While its clamp bolts are slack, a 160 kg frame hangs on two vertical M12 screws, and each screw needs a nut that passes the load into the frame. Measured from the frame's clamp face, the nut sits in a 20 mm hole 15 mm deep, and the screw's axis lies 35 mm out. Between them a 15 mm plate lies against the face and slides ±40 mm vertically; it has a 24 mm wide slot, widened to 30 mm over the first 3 mm from the face. The nut must follow small errors in the screw's position and angle, must not drop out, and must still move after years of spray under a locomotive; 24 are made a year.

A pressed-in nut would force the screw to bend to any error, so this one is a loose round pin with a cross thread. It is 19.95 mm in a 20 mm hole, which lets it swivel, and it floats 0.5 mm in and out.

A 28 mm collar, 2 mm thick, lies in the plate's 3 mm recess. It cannot pass the 24 mm slot, so the plate keeps the pin in place.

Half the frame is about 790 N. At the clamp face, 790 N × 35 mm / 780 mm³ = 35 MPa, and 71 MPa if one screw carries everything. The M12 thread crosses the full diameter, which gives some 20 mm of engagement, and the pin runs 12 mm past the screw's axis.

It is turned from stainless 304 and left unpainted, so that neither rust nor paint of its own locks it. The hole and the screw are carbon steel and can rust, so the hole's wall and the thread are coated with grease at assembly. The hole isn't packed full, since trapped grease would keep the pin from going in. The hole is plugged while the frame is primed and painted, since a coat of primer would fill the 0.05 mm. Both ends have 0.5 mm chamfers; the inner one guides the pin into its hole.

CAD program (OpenSCAD, mm):

```openscad
// Jack pin. The jack screw's nut, from its hole in the frame through the sliding plate. It swivels and floats in its greased seat, and so lines up with the screw.
// Z points out from the frame's clamp face at z = 0, and Y lies along the vertical screw.

$fn = 96;

LEAD_IN = 0.5;
PLATE = 15;
JACK_THREAD = 12;
JACK_OUT = 20;
JACK_PIN_D = 20;
JACK_PIN_PLAY = 0.05;
JACK_PIN_SEAT = 14;
JACK_PIN_END = 12;
// its collar lies loose in the sliding plate's recess
JACK_COLLAR_D = 28;
JACK_COLLAR_T = 2;
JACK_FLOAT = 0.5;

nut = PLATE + JACK_OUT;
seat = JACK_PIN_SEAT - JACK_FLOAT;

module chamfered_cylinder(r, h, c) {
    rotate_extrude()
        polygon([[0, 0], [r - c, 0], [r, c], [r, h - c], [r - c, h], [0, h]]);
}

module pin() {
    difference() {
        union() {
            translate([0, 0, -seat])
                chamfered_cylinder((JACK_PIN_D - JACK_PIN_PLAY) / 2, seat + nut + JACK_PIN_END, LEAD_IN);
            translate([0, 0, JACK_FLOAT])
                cylinder(d = JACK_COLLAR_D, h = JACK_COLLAR_T);
        }
        translate([0, 0, nut])
            rotate([90, 0, 0])
                cylinder(d = JACK_THREAD, h = 2 * JACK_PIN_D, center = true);
    }
}

pin();
```
